- Carries a drone's 18 inch propeller on its motor shaft. It must come off with hand tools.
- Datum: the underside of the propeller's hub, measured downward.
- Hub: 28 × 17 mm, with two M3 clearance holes 12 mm apart along its length. It centres itself on the shaft's 4 mm tip.
- Shaft: stainless steel. From 0.6 to 1.5 mm down, a cone at 30° to the axis widens it from 4 to 4.98 mm; it stays 4.98 mm to 8 mm down. Two opposite flats, 4 mm across and 2.8 mm long, are centred 4 mm down and face square to the line of the hub's holes.
- The motor's sealed cap begins 11.5 mm down.
- Loads: 36 N lift, 0.8 N m torque, and 1.66 N m of bending that reverses every turn.
- Rain and spray; 600 a year.

Bending is the hard load, so the bore must be long and close. I turn the adapter from 6061 bar, 17 mm across and 8 mm high, with a 5 mm H7 bore. It bears over 6.2 mm: 6 × 1,660 / (5 × 6.2²) = 52 MPa, well under the yield of about 240. Below it, 3.5 mm stay free to the cap.

The bore ends in a 30° cone that stops on the shaft's own. That sets the height and brings the cross holes level with the flats. Above it, a 4.2 mm neck clears the shaft's tip.

Two M3 set screws press on the flats. Tightened to 0.4 N m, each pushes with about 670 N. Counting only 2 mm of each point's width, they hold 2 × 670 × 1 = 1.3 N m, against 0.8. They stand square to the two tapped propeller holes, which keep 2 mm of wall to the bore.

The part in build123d (millimetres):

```python
"""Propeller adapter. z runs up from its underside; the propeller's hub sits on z = 8."""

import math
from build123d import *

UP = (Align.CENTER, Align.CENTER, Align.MIN)
SIDES = (1, -1)
CUT = Mode.SUBTRACT
SHAFT_D = 5
ADAPTER_D, ADAPTER_H, ADAPTER_BORE, SET_SCREW_Z = 17, 8, SHAFT_D, 4
ADAPTER_SEAT_L, ADAPTER_NECK = 6.5, 4.2  # the bore ends in a cone, which stops on the shaft's
SHAFT_SLOPE = 30  # of the seat's cone, in degrees to the axis
HUB_SCREWS = 12


def turned(points):
    """A solid about z from its half section (radius, z)."""
    return Solid.revolve(Face(Wire.make_polygon([(r, 0, z) for r, z in points])), 360, Axis.Z)


def adapter_outline():
    r = ADAPTER_D / 2
    return [(r - 0.4, ADAPTER_H), (r, ADAPTER_H - 0.4), (r, 0.4), (r - 0.4, 0)]


def seat_cone(d):
    """Radius and height over the adapter's underside at which the cone between adapter and shaft is d across."""
    return d / 2, ADAPTER_SEAT_L + (ADAPTER_BORE - d) / 2 / math.tan(math.radians(SHAFT_SLOPE))


def adapter_seat():
    r = ADAPTER_BORE / 2
    return [(r + 0.3, 0), (r, 0.3), seat_cone(ADAPTER_BORE)]


neck = ADAPTER_NECK / 2
with BuildPart() as part:
    add(turned([(neck, ADAPTER_H - 0.3), (neck + 0.3, ADAPTER_H), *adapter_outline(), *adapter_seat(), seat_cone(ADAPTER_NECK)]))
    with Locations([(side * HUB_SCREWS / 2, 0) for side in SIDES]):
        Cylinder(1.5, ADAPTER_H, align=UP, mode=CUT)  # M3
    with Locations(Plane.XZ.shift_origin((0, 0, SET_SCREW_Z))):
        Cylinder(1.5, 2 * ADAPTER_D, mode=CUT)  # M3 set screws

result = part.part
```
